This is the outer half of the arm's folding joint. Distances run outboard from the pin, which lies level, 15 mm below the tube's axis.

- Arm tube: 40 mm outside, from 20 mm outward, with a level 3.4 mm cross hole at 75 mm.
- Clamp ring: bore 43.1 mm, 9 mm long, from 83 mm.
- Pin: 6 mm, in two flanged bushes of 7 mm outside with 0.5 mm flanges, inside a fork 10.3 mm wide whose ears have 6.5 mm radius.
- Inner half: its face meets ours at 0, above the pin; below the pin it is cut back at 45 degrees.
- Locking collar: bore 48.4 mm; its lip, open to 45.3 mm, pulls inboard at 18 mm.
- Leads pass along the axis through a rubber bush of 20 mm.

The arm folds down 90 degrees and must rest there. Full thrust is 200 N, 362 mm out. It works outdoors in spray. We make 800 a year.

Thrust bends the joint with 200 x 0.362 = 72 N m. The faces press together at the top, so the pin sees about 72 / 0.039 = 1.85 kN. The tongue is 9 mm wide, which with two flanges fits the fork, and has 3 mm of metal below its 7 mm bore and 1.5 to 2.6 mm above, where the lead hole cuts in: 1,850 / 44 mm2 = 42 MPa, easy for 6061-T6.

Most of it is round, so it is turned and bored from bar, and the tongue, slit and windows are milled. A 48.2 mm nose fits the collar and steps down to 45 mm at 18 mm, which gives the lip its shoulder. Behind the face, a web with a 20 mm hole holds the lead bush.

The tube sits 72 mm deep in a 40.1 mm bore. A 3.2 mm slit, 17 mm long, lets the ring close the end onto it, and small flats seat the cross bolt. Four windows save weight where the tube lies inside. Below the pin the face is cut back at 45 degrees, so the folded arm rests on the slant.

The part in build123d (millimetres):

```python
"""Fold sleeve."""

import math
from build123d import *

CLEAR = {3: 3.4, 4: 4.5, 5: 5.5, 6: 6.6, 8: 8.4, 10: 10.5}
LEAD_IN = 0.5
SEAT_D = 40.1
PIN_Z = -15
KNUCKLE_R = 6.5
KNUCKLE_ROOM = 9.5
TONGUE_W = 9
PIVOT_BUSH = (7, 4.5, 11, 0.5)
SLEEVE_D = 45
PILOT_D = 48.2
FOLD_WAY = 20
FOLD_BORE = 38
FOLD_WEB = 14
ARM_SEAT, ARM_END, ARM_BOLT, FLAT_AT, LIP_X = 20, 83, 75, 22, 18
RING_L = 9
RING_SLIT = 3.2
SPIGOT_D, SLIT_L = 43, 17  # the clamp ring closes the sleeve's slit end onto the tube
UP = (0, 0, 1)
ASTERN = (0, 1, 0)
BASE = (Align.CENTER, Align.CENTER, Align.MIN)
HANG = (Align.CENTER, Align.CENTER, Align.MAX)


def at(x, y, z, way=UP):
    """A place whose z axis points along way."""
    return Location(Plane((x, y, z), x_dir=(0, 1, 0) if abs(way[0]) > 0.99 else Vector(0, 1, 0).cross(Vector(way)) if way[0] else (1, 0, 0), z_dir=way))


def moved(place, plane):
    return Plane(place * plane.location)


def outline(points, plane=Plane.XY):
    """A face inside the points; a third number rounds that corner."""
    with BuildSketch(mode=Mode.PRIVATE) as sketch:
        Polygon(*[p[:2] for p in points], align=None)
        for x, y, radius in (p for p in points if len(p) == 3):
            fillet(sketch.vertices().sort_by_distance((x, y, 0))[0], radius)
    face = sketch.sketch.face()
    return plane * (face if face.normal_at().Z > 0 else -face)


def spin(profile, axis=Axis.Z, mode=Mode.ADD):
    """Turns a profile of (diameter, length) points about the axis."""
    points = [(d / 2, h) if axis == Axis.Z else (h, d / 2) for d, h in profile]
    revolve(outline(points, Plane.XZ), axis, mode=mode)


def bore(places, d, depth):
    """Holes that go in from each place, against its z axis."""
    with Locations(*places):
        Cylinder(d / 2, depth, align=HANG, mode=Mode.SUBTRACT)


def round_inside(sketch, radius, near):
    """Rounds the corners nearest to the points."""
    fillet([sketch.vertices().sort_by_distance((*p, 0))[0] for p in near], radius)


def hinge_side(way, knuckle):
    """Side view of one half of the fold, on side way of the pin: it butts above the pin and is relieved at 45 degrees below it."""
    slant = KNUCKLE_R * math.sqrt(0.5)
    with BuildSketch(mode=Mode.PRIVATE) as sketch:
        add(outline([(0, 30), (way * 100, 30), (way * 100, PIN_Z - 15), (way * 15, PIN_Z - 15), (0, PIN_Z)]))
        with Locations((0, PIN_Z)):
            Circle(KNUCKLE_R if knuckle else KNUCKLE_ROOM, mode=Mode.ADD if knuckle else Mode.SUBTRACT)
        if knuckle:
            round_inside(sketch, 3.1, [(0, PIN_Z + KNUCKLE_R), (way * slant, PIN_Z - slant)])
    return Plane.XZ * sketch.sketch


ARM_WINDOW = (48, 32, 11)


def sleeve_windows(x, length, width):
    for k in range(4):
        with BuildSketch(moved(Rot(45 + 90 * k, 0, 0), Plane.XY.offset(15)), mode=Mode.PRIVATE) as window:
            with Locations((x, 0)):
                SlotOverall(length, width)
        extrude(window.sketch, 10, mode=Mode.SUBTRACT)


def sleeve_slit(end):
    with BuildSketch(mode=Mode.PRIVATE) as slit:
        with Locations((end, 0)):
            SlotOverall(2 * SLIT_L, RING_SLIT)
    extrude(slit.sketch, -SLEEVE_D, mode=Mode.SUBTRACT)


ARM_TIP = ARM_END + RING_L
ARM_OUTSIDE = [(PILOT_D, -KNUCKLE_R - 0.5), (PILOT_D, LIP_X), (SLEEVE_D, LIP_X), (SLEEVE_D, ARM_END), (SPIGOT_D, ARM_END), (SPIGOT_D, ARM_TIP - LEAD_IN), (SPIGOT_D - 1, ARM_TIP)]
ARM_INSIDE = [(FOLD_WAY, -KNUCKLE_R - 0.5), (FOLD_WAY, FOLD_WEB), (FOLD_BORE, FOLD_WEB), (FOLD_BORE, ARM_SEAT), (SEAT_D, ARM_SEAT), (SEAT_D, ARM_TIP - 0.3), (SEAT_D + 0.6, ARM_TIP)]

with BuildPart() as part:
    spin(ARM_OUTSIDE + ARM_INSIDE[::-1], Axis.X)
    extrude(hinge_side(1, True), 30, both=True, mode=Mode.INTERSECT)
    bore([at(0, s * 30, PIN_Z, (0, s, 0)) for s in (1, -1)], 2 * KNUCKLE_ROOM, 30 - TONGUE_W / 2)  # room for the fork's ears
    bore([at(0, 30, PIN_Z, ASTERN)], PIVOT_BUSH[0], 60)
    with Locations(*[at(ARM_BOLT, s * FLAT_AT, 0, (0, s, 0)) for s in (1, -1)]):
        Box(12, 20, 3, align=BASE, mode=Mode.SUBTRACT)
    bore([at(ARM_BOLT, FLAT_AT, 0, ASTERN)], CLEAR[3], 2 * FLAT_AT)
    sleeve_slit(ARM_TIP)
    sleeve_windows(*ARM_WINDOW)

result = part.part
```
